- The swivel pin of a small robot's front caster: it carries the nose and lets the caster turn endlessly.
- Heights are from the top face of the caster's acetal carrier.
- Carrier below: a 3.92 mm hole, 8 mm deep, in which the pin must stay fast.
- Chassis above: a flat thrust face at 1.5 mm, then a plastic socket up to 12 mm. Its bore is 4.08 mm at the bottom and 4.3 mm at the top.
- Above the socket there is room up to 18 mm, reachable during assembly.
- The roller touches the floor 8.7 mm off the swivel axis. Worst case: the robot is set down nose first, 23 N on the roller.
- The caster must not fall out, or drop noticeably, when the robot is lifted.
- Damp floors; 100,000 a year.

A 4 mm pin fits both bores. 23 N at 8.7 mm gives 200 N mm, and over a section modulus of 6.3 mm³ that is 32 MPa, little for steel.

At 100,000 a year I cold head it from C10C wire. The collar is upset from the wire, where turning would cut most of a 6.6 mm bar away. Nickel guards against damp.

The collar is 6.6 mm across and 1.5 mm thick. It fills the gap between carrier and chassis and takes the nose's weight as a thrust washer. Below it 7 mm of shank, knurled, is pressed into the carrier.

The upper shank turns in the socket. A groove, 3.2 mm across and 0.65 mm wide, takes a standard retaining clip. It begins 0.3 mm above the socket, and the 0.6 mm clip has 0.05 mm of play in it, so a lifted caster drops only 0.35 mm. A 0.6 mm chamfer leads the tip into the socket.

The part in OpenSCAD (millimetres):

```openscad
// Caster stem. z is up from the floor; the carrier's top face, from which the brief counts heights, is at z = 32.

$fn = 96;

CASTER_TOP = 32;
STEM_D = 4;
STEM_Z = 25;
COLLAR = 1.5;
SOCKET_TOP = 44;
// groove for a DIN 6799 clip
CLIP_D = 3.2;
CLIP_GROOVE = 0.65;
CLIP_Z = SOCKET_TOP + 0.3;
STEM_TIP = 0.6;  // the chamfer that leads the stem into its socket

module stem_profile() {
    r = STEM_D / 2;
    collar = CASTER_TOP + COLLAR;
    top = CLIP_Z + 2.3;
    polygon([
        [0, STEM_Z], [r - 0.3, STEM_Z], [r, STEM_Z + 0.5],
        [r, CASTER_TOP], [r + 1, CASTER_TOP], [r + 1.3, CASTER_TOP + 0.3],
        [r + 1.3, collar - 0.3], [r + 1, collar], [r, collar],
        [r, top - STEM_TIP], [r - STEM_TIP, top], [0, top]
    ]);
}

module clip_groove() {
    translate([0, 0, CLIP_Z])
        linear_extrude(CLIP_GROOVE)
            difference() {
                circle(d = 2 * STEM_D);
                circle(d = CLIP_D);
            }
}

difference() {
    rotate_extrude() stem_profile();  // the knurl in the carrier is drawn plain
    clip_groove();
}
```
